A robot's sheet-metal tub holds its battery and electronics. It needs a lid that keeps rain out and carries the posts of a plastic outer shell. Datum: the tub's centre, x across, y to the rear.

- Tub: 364 × 530 mm outside, its four corners cut off by 34 mm at 45°. A lip 26 mm wide runs inward along sides and ends, under a 2 mm compressed seal; the cut corners have only the wall's 3 mm edge.
- M5 threads in the lip at (±165, -195), (±165, -75), (±165, 50), (±165, 110), (±165, 195) and (±75, ±248) mm. Their nuts have closed ends, and a stainless steel spacer ring, 10 mm wide and 2 mm high, lies round each screw within the seal.
- The screws at y = 50 and 110 also clamp a mast foot on top; its load goes into the lip.
- Six shell posts, 15 mm wide with M5 studs, at (±89, 8), (±89, 148) and (±35, 215) mm. Up to 200 N presses on one.
- One cable gland M32 at (0, 165) mm.
- IP55, -25 to 50 °C, 120 a year.

The mast's load passes straight through to the tub's lip, so the lid only has to seal and carry the shell. A flat sheet is enough: 3 mm 5052, laser cut and powder coated, with the tub's own outline so that the whole lip is covered.

The posts at x = ±89 mm are the worst case, 67 mm inside the lip on a free span of 312 mm. With 200 N on one, the moment is 200 × 67 × 245 / 312 = 10,500 N·mm. A strip 150 mm wide takes that at 47 MPa, well below the sheet's yield.

The fourteen lip holes are 6.6 mm for M5 screws. The extra play absorbs the error of a bent and welded tub over half a metre. The six post holes are 6.4 mm, for pressed-in nuts with closed ends, so no screw opens a way for water. The gland has a 32.3 mm hole.

The part in build123d (millimetres):

```python
"""Deck."""

import math
from build123d import *

SHEET = 3
TUB_X = 182
TUB_END_Y = 265
TUB_END_X = 148
LIP_INSET = 17  # screw line, from the wall's outside
SIDE_SCREWS_Y, END_SCREWS_X = (-195, -75, 195), (-75, 75)
STOP_Y = 215  # of the two rearmost shell posts
SHELL_SCREWS = [(s * x, y) for x, y in ((89, 8), (89, 148), (35, STOP_Y)) for s in (-1, 1)]
FOOT_Y = 80
FOOT_SCREWS = (2 * (TUB_X - LIP_INSET), 60)
GLAND_Y = 165
GLAND_D = 32
CLEAR = {2: 2.4, 3: 3.4, 4: 4.5, 5: 5.5, 6: 6.6, 8: 9}
CLINCH = {3: (4.2,), 4: (5.4, 7.9, 2), 5: (6.4, 9.6, 9.5, 7)}  # hole; for nuts, body and height; for the blind nut, its thread too


def grid(dx, dy, about=(0, 0)):
    """The corners of a rectangle, or the ends of a line if one side is 0."""
    return [(about[0] + x, about[1] + y) for x in sorted({-dx / 2, dx / 2}) for y in sorted({-dy / 2, dy / 2})]


def both_sides(half):
    """A closed outline from its right half, listed from the bottom up."""
    return [*half, *[(-p[0], *p[1:]) for p in reversed(half)]]


def rounded(corners):
    """The face inside corners (x, y) or (x, y, radius)."""
    points, ends = [Vector(c[0], c[1]) for c in corners], []
    for k, p in enumerate(points):
        a, b = (points[k - 1] - p).normalized(), (points[(k + 1) % len(points)] - p).normalized()
        r, half = corners[k][2] if len(corners[k]) > 2 else 0, math.radians(a.get_angle(b)) / 2
        ends.append((p + a * (r / math.tan(half)), p + (a + b).normalized() * (r / math.sin(half) - r), p + b * (r / math.tan(half))) if r else (p, p, p))
    edges = []
    for before, (start, middle, end) in zip([ends[-1], *ends], ends):
        if (start - before[2]).length > 1e-6:
            edges.append(Edge.make_line(before[2], start))
        if start != end:
            edges.append(Edge.make_three_point_arc(start, middle, end))
    face = Face(Wire(edges))
    return face if face.normal_at().Z > 0 else -face


SIDE_SCREWS = [(sx * (TUB_X - LIP_INSET), y) for sx in (-1, 1) for y in SIDE_SCREWS_Y]
END_SCREWS = [(x, sy * (TUB_END_Y - LIP_INSET)) for sy in (-1, 1) for x in END_SCREWS_X]
SIDE_HOLES = sorted(SIDE_SCREWS + grid(*FOOT_SCREWS, (0, FOOT_Y)))
DECK_HOLES = SIDE_HOLES + END_SCREWS


def tub_plan(inset=0):
    """The tub's outline from above, with its corners cut off."""
    step = inset * math.tan(math.pi / 8)
    x, y, end_x, side_y = TUB_X - inset, TUB_END_Y - inset, TUB_END_X - step, TUB_END_Y - TUB_X + TUB_END_X - step
    return rounded(both_sides([(end_x, -y, 6), (x, -side_y, 6), (x, side_y, 6), (end_x, y, 6)]))


with BuildPart() as deck:
    with BuildSketch():
        add(tub_plan())
        for points, d in ((DECK_HOLES, CLEAR[6]), (SHELL_SCREWS, CLINCH[5][0]), ([(0, GLAND_Y)], GLAND_D + 0.3)):
            with Locations(points):
                Circle(d / 2, mode=Mode.SUBTRACT)
    extrude(amount=SHEET)

result = deck.part
```
